This part closes the front of an external-rotor fan motor, carries the rotor on its shaft and forms the induction cage. Heights from the rotor iron's rear face:

- Iron: 0 to 23 mm, 92 mm outside, 66 mm bore, with 17 skewed 4 mm holes at radius 35.8 for the conductors.
- Steel bush: 16 mm across, 34.5 to 45.5 mm, with a 3 mm groove; its 8 mm shaft ends at 47.5 mm.
- Fixed inside: a coil cover of radius 31.5 up to 39.5 mm, and a tube, outer radius 15.6 and inner radius 14.3, up to 40.8 mm.
- Fixed behind: a rim, inner radius 41.9, its top at -7.7 mm. Leave under 1 mm beside it against splashes.
- Wheel collar: 90.7 mm bore, pushed on from the rear until its front edge is at 9.5 mm.
- Blades start at radius 58; air flows in between.

The rotor weighs 1.1 kg, runs at up to 3,600 rpm and needs G6.3 in two planes. Its heat must go into the air. 20,000 a year.

Bars, end rings and dome are one die casting in A380, shot through the iron and round the bush. The metal fills the bush's groove and locks it endwise. The groove is a plain ring, so against turning the bush is held by the casting's shrinkage onto it. A380 conducts only about 23 % IACS against 58 % for pure rotor aluminium, so the motor slips more. That is the price of this alloy.

The dome has a wall of 4 mm at the front and 4.4 mm round the side, 2° of draft and a ceiling 2.7 mm above the fixed tube. Twelve fins, 2.3 mm thick, reach radius 43.7 in the incoming air. Six dimples on the front hold the gates below the surface.

The rear ring and the iron are turned to 90.8 mm for the collar, up to a shoulder at 9.5 mm. The ring's spigot, radius 41.3, reaches -10 mm and runs 0.6 mm inside the fixed rim.

G6.3 allows 6.3/377 x 1,100 = 18 g mm. One of the 24 front pockets, filled with steel, corrects 0.64 g x 40 mm = 26 g mm. Seventeen pockets between the bars form the rear plane.

The model, in build123d:

```python
"""Rotor bell."""

from math import radians, tan
from build123d import *

STACK_Z = 36.5  # rotor iron's rear face, the model's z = 0; these three heights and BUSH_Z are above the fan's mounting face
PLATE_Z = 24  # front of the wheel's plate, from which the collar rises
TOP_Z = 84  # dome and shaft end
COLLAR_H = 22
ROTOR_R, RIM_R, STEP_R, DOME_R = 46, 45.7, 43.9, 36.9
RIM_H, STEP_H = 29.5, 1
DOME_BEND, DRAFT = 10, 2
DOME_WALL = 4
FINS, FIN_T, FIN_R, FIN_H, FIN_TOP, FIN_SLOPE = 12, 2.3, 43.7, 8.5, 16.5, 35
POCKETS, POCKET_D, POCKET_AT, POCKET_DEPTH = 24, 5.2, 39.9, 4.5
DIMPLES, DIMPLE_D, DIMPLE_FLOOR, DIMPLE_AT, DIMPLE_DEPTH = 6, 6.8, 3.2, 15, 1.7
BORE_R = 33
STACK_H = 23
BARS, BAR_D, BAR_AT, SKEW = 17, 4, 35.8, 12  # squirrel cage
RING_R, RING_H, RING_STEP = 41.3, 10, 6.5  # rear end ring; its spigot runs 0.6 inside the fixed rim
RING_POCKET_D, RING_POCKET_AT, RING_POCKET_DEPTH = 4, 37.7, 6  # second plane of balance
WHEEL_SEAT_R, SEAT_LEAD = 45.4, (0.3, 1)  # on ring and stack, up to a shoulder that stops the collar
BORE_STOCK, RING_STOCK, RUN_OUT = 0.25, 0.3, 2.5  # turned off after casting; the bore runs on past the stack
BUSH_D, BUSH_H, BUSH_Z, BOSS_R = 16, 11, 71, 11.5
KEY_D, KEY_W = 14, 3  # ring groove that locks the bush endwise in the casting
SHAFT_D, SHAFT_CHAMFER = 8, 0.3
BELL_H = TOP_Z - STACK_Z
SHOULDER_H = PLATE_Z + COLLAR_H - STACK_Z
UP = (Align.CENTER, Align.CENTER, Align.MIN)
DOWN = (Align.CENTER, Align.CENTER, Align.MAX)


def lean(height, angle=DRAFT):
    return height * tan(radians(angle))


def corner(sketch, x, y):
    return sketch.vertices().sort_by_distance((x, y, 0))[0]


def make_cage_bars():
    with BuildSketch() as bar:
        with Locations((BAR_AT, 0)):
            Circle(BAR_D / 2)
    skewed = Solid.extrude_linear_with_rotation(bar.face(), (0, 0, 0), (0, 0, STACK_H), SKEW)
    return [Rot(Z=k * 360 / BARS) * skewed for k in range(BARS)]


def make_rotor_cuts():
    """What the lathe takes off the cast rotor in one chucking: spigot, wheel seat and bore."""
    step = (WHEEL_SEAT_R - SEAT_LEAD[0], -RING_STEP), (WHEEL_SEAT_R, SEAT_LEAD[1] - RING_STEP)
    with BuildPart() as cuts:
        with BuildSketch(Plane.XZ):
            Polygon((ROTOR_R + 1, -RING_H), (ROTOR_R + 1, SHOULDER_H), (WHEEL_SEAT_R, SHOULDER_H), *step[::-1], (RING_R, -RING_STEP), (RING_R, -RING_H), align=None)
        revolve(axis=Axis.Z)
        Cylinder(BORE_R, STACK_H + RUN_OUT, align=UP)
    return cuts.part


def make_rotor_bush():
    with BuildPart() as bush:
        Cylinder(BUSH_D / 2, BUSH_H, align=UP)
        with BuildSketch(Plane.XZ):
            with Locations((KEY_D / 2, BUSH_H / 2)):
                Rectangle(BUSH_D, KEY_W, align=(Align.MIN, Align.CENTER))
        revolve(axis=Axis.Z, mode=Mode.SUBTRACT)
        Hole(SHAFT_D / 2)
        chamfer(bush.faces().sort_by(Axis.Z)[0].edges().sort_by(SortBy.RADIUS)[0], SHAFT_CHAMFER)
    return bush.part


def make_fin():
    root = DOME_R - DOME_BEND + 2
    with BuildPart() as fin:
        with BuildSketch(Plane.XY.offset(RIM_H)):
            with Locations((root, 0)):
                RectangleRounded(FIN_R - root, FIN_T, 0.8, align=(Align.MIN, Align.CENTER))
        extrude(amount=FIN_TOP, taper=1.5)
        with BuildSketch(Plane.XZ) as side:
            tip = (FIN_R, RIM_H + FIN_H)
            Polygon((root, RIM_H), (FIN_R, RIM_H), tip, (root, tip[1] + lean(FIN_R - root, FIN_SLOPE)), align=None)
            fillet(corner(side, *tip), 2.5)
        extrude(amount=FIN_T, both=True, mode=Mode.INTERSECT)
    return fin.part


def make_dimple():
    ledge = (DIMPLE_FLOOR / 2, 0.4 - DIMPLE_DEPTH)
    with BuildPart() as dimple:
        with BuildSketch(Plane.XZ):
            with BuildLine():
                Polyline((DIMPLE_D / 2, 0), (0, 0), (0, -DIMPLE_DEPTH), (DIMPLE_FLOOR / 2 - 0.1, -DIMPLE_DEPTH), ledge)
                RadiusArc(ledge, (DIMPLE_D / 2, 0), -2.5)
            make_face()
        revolve(axis=Axis.Z)
    return dimple.part


def make_rotor_casting():
    fin, dimple, bars, bush = make_fin(), make_dimple(), make_cage_bars(), make_rotor_bush()
    step, ceiling, boss = RIM_H - STEP_H, BELL_H - DOME_WALL, BUSH_Z - STACK_Z + 1.5
    core, spigot, seat, ledge = BORE_R - BORE_STOCK, RING_R + RING_STOCK, WHEEL_SEAT_R + RING_STOCK, -RING_STEP - RING_STOCK
    shoulder, haunch = (DOME_R - lean(BELL_H - RIM_H), BELL_H), (core - lean(ceiling - STACK_H), ceiling)
    with BuildPart() as bell:
        with BuildSketch(Plane.XZ) as outside:
            Polygon((0, STACK_H), (RIM_R, STACK_H), (RIM_R - lean(step - STACK_H), step), (STEP_R + 0.2, step), (STEP_R, RIM_H), (DOME_R, RIM_H), shoulder, (0, BELL_H), align=None)
            fillet(corner(outside, *shoulder), DOME_BEND)
            fillet(corner(outside, RIM_R, step), 0.5)
        revolve(axis=Axis.Z)
        with PolarLocations(0, FINS, 15):
            add(fin)
        with BuildSketch(Plane.XZ) as inside:
            Polygon((0, STACK_H), (core, STACK_H), haunch, (BOSS_R + lean(ceiling - boss), ceiling), (BOSS_R, boss), (0, boss), align=None)
            fillet(corner(inside, *haunch), DOME_BEND - DOME_WALL)
            fillet(corner(inside, BOSS_R, ceiling), 1.5)
        revolve(axis=Axis.Z, mode=Mode.SUBTRACT)
        with BuildSketch(Plane.XZ) as ring:  # rear end ring
            foot = (BORE_R + 0.3 + lean(RING_H, 3), -RING_H)
            Polygon((BORE_R + 0.3, 0), foot, (spigot, -RING_H), (spigot + lean(RING_H + ledge), ledge), (seat, ledge), (seat + lean(-ledge), 0), align=None)
            fillet(corner(ring, *foot), 0.5)
        revolve(axis=Axis.Z)
        with Locations((0, 0, -RING_H)), PolarLocations(RING_POCKET_AT, BARS, 180 / BARS):  # between the bars
            Cone(RING_POCKET_D / 2, RING_POCKET_D / 2 - lean(RING_POCKET_DEPTH, 4), RING_POCKET_DEPTH, align=UP, mode=Mode.SUBTRACT)
        add(bars)
        with Locations((0, 0, RIM_H)), PolarLocations(POCKET_AT, POCKETS, 7.5):  # take the balance weights
            Cone(POCKET_D / 2 - lean(POCKET_DEPTH, 5), POCKET_D / 2, POCKET_DEPTH, align=DOWN, mode=Mode.SUBTRACT)
        with Locations((0, 0, BELL_H)), PolarLocations(DIMPLE_AT, DIMPLES, 45):
            add(dimple, mode=Mode.SUBTRACT)
        with Locations((0, 0, BUSH_Z - STACK_Z)):
            add(bush, mode=Mode.SUBTRACT)
        Hole(SHAFT_D / 2 + 0.1)
    return bell.part


with BuildPart() as bell:
    add(make_rotor_casting())
    add(make_rotor_cuts(), mode=Mode.SUBTRACT)

result = bell.part
```
